For a robot's motor-driven brush tool we need the bottom plate. It comes off whenever the brush is changed and must bring the brush's lower bearing back to its place; any plate must fit any tool. Datum: the middle of the docking plate on its underside, z toward the brush.

- Docking plate: 70 mm across, four M5 screws on a 56 mm circle, the first at 67.5°.
- Bearing: 24 x 12 x 6 mm, axis at (0, -52), upper face at z = 8, where a shoulder of the brush's hub meets it. The hub, 40 mm across, turns from z = 9 up. The brush starts at z = 13; it is 150 mm across and must stand out beyond your plate toward -y.
- An 8 mm end plate, 110 wide, stands on your top face at z = 8, from y = 87 to 95. In its edge are M4 threads at x = ±42 and two 3 mm dowels at x = ±24, standing 3 out, all at y = 91. The dowels' spacing varies by 0.11 mm.

The brush pushes sideways with up to 80 N. Expect wet dust. Twenty a year.

This is a flat plate with a few exact holes, so I cut it by laser from 8 mm aluminium and finish the holes after. The thickness holds the whole 6 mm bearing and gives the M5 screws of the docking plate their thread. The plate is 110 mm wide, and two corners are cut off beyond the bearing.

The dowels bring the bearing back. Two round holes would jam, since the spacing varies by 0.11 mm. So one is a 3.02 mm hole and the other a slot of 3.02 x 4.02 that points at it. The slot gives about 0.5 mm either way along the line and none worth counting across it. It is milled 4 mm deep for a dowel that stands out 3. The bearing's seat is reamed to 24.03 for bonding. It goes right through, so the bearing is bonded with the plate's top face down on a flat surface, which sets it flush. Two 4.5 mm holes take the screws, so two screws free the plate.

The part in FreeCAD (millimetres):

```python
"""Brush base."""

import math

import FreeCAD as App
import Part
from FreeCAD import Vector

CLEAR = {2: 2.4, 3: 3.4, 4: 4.5, 5: 5.5, 6: 6.6, 8: 9}
TIGHT = 0.02  # play of a dowel in its round hole, and across its slot
SLOT_PLAY = 1  # of the second of two dowels, along its slot


def grid(xs, ys, z=0):
    return [Vector(x, y, z) for x in xs for y in ys]


def circle_of(pcd, count, z=0, start=0):
    angles = [math.radians(start + 360 * k / count) for k in range(count)]
    return [Vector(pcd / 2 * math.cos(a), pcd / 2 * math.sin(a), z) for a in angles]


def holes(places, d, depth):
    return [Part.makeCylinder(d / 2, depth, place, Vector(0, 0, -1)) for place in places]


def outline(points):
    """A face through these corners."""
    corners = [Vector(x, y, 0) for x, y in points]
    return Part.Face(Part.makePolygon(corners + corners[:1]))


def both_sides(half):
    return half + [(-x, y) for x, y in reversed(half)]


def dowel_slot(place, width, depth):
    """Lies along x, toward the other dowel's round hole, so that their distance needn't match."""
    x, r = SLOT_PLAY / 2, width / 2
    slot = Part.Wire([
        Part.LineSegment(Vector(-x, -r, 0), Vector(x, -r, 0)).toShape(),
        Part.Arc(Vector(x, -r, 0), Vector(x + r, 0, 0), Vector(x, r, 0)).toShape(),
        Part.LineSegment(Vector(x, r, 0), Vector(-x, r, 0)).toShape(),
        Part.Arc(Vector(-x, r, 0), Vector(-x - r, 0, 0), Vector(-x, -r, 0)).toShape(),
    ])
    return Part.Face(slot).translated(place).extrude(Vector(0, 0, -depth))


PIN, PIN_OUT = (3, 8), 3  # the end plate's dowels: diameter and length, and how far they stand out
COUPLING_PCD = 56

TOOL_T = 8

BRUSH_HALF = 55
BRUSH_END = 95
BRUSH_AT = -52
BRUSH_BEARING = {"bore": 12, "outer": 24, "width": 6, "inner_ring": 15.8}  # 6901
BASE_SCREWS = grid((-42, 42), (BRUSH_END - TOOL_T / 2,), TOOL_T)
BASE_DOWELS = grid((-24, 24), (BRUSH_END - TOOL_T / 2,), TOOL_T)
BASE_SLOT = (PIN[0] + TIGHT, PIN_OUT + 1)  # width and depth, for the second dowel

base = outline(both_sides([(28, -100), (BRUSH_HALF, -70), (BRUSH_HALF, BRUSH_END)])).extrude(Vector(0, 0, TOOL_T))
cuts = holes([Vector(0, BRUSH_AT, TOOL_T)], BRUSH_BEARING["outer"] + 0.03, TOOL_T)
cuts += holes(circle_of(COUPLING_PCD, 4, TOOL_T, -22.5), 5, TOOL_T)
cuts += holes(BASE_SCREWS, CLEAR[4], TOOL_T)
cuts += holes([BASE_DOWELS[0]], PIN[0] + TIGHT, TOOL_T)
cuts.append(dowel_slot(BASE_DOWELS[1], *BASE_SLOT))

result = base.cut(cuts)
Part.show(result)
```
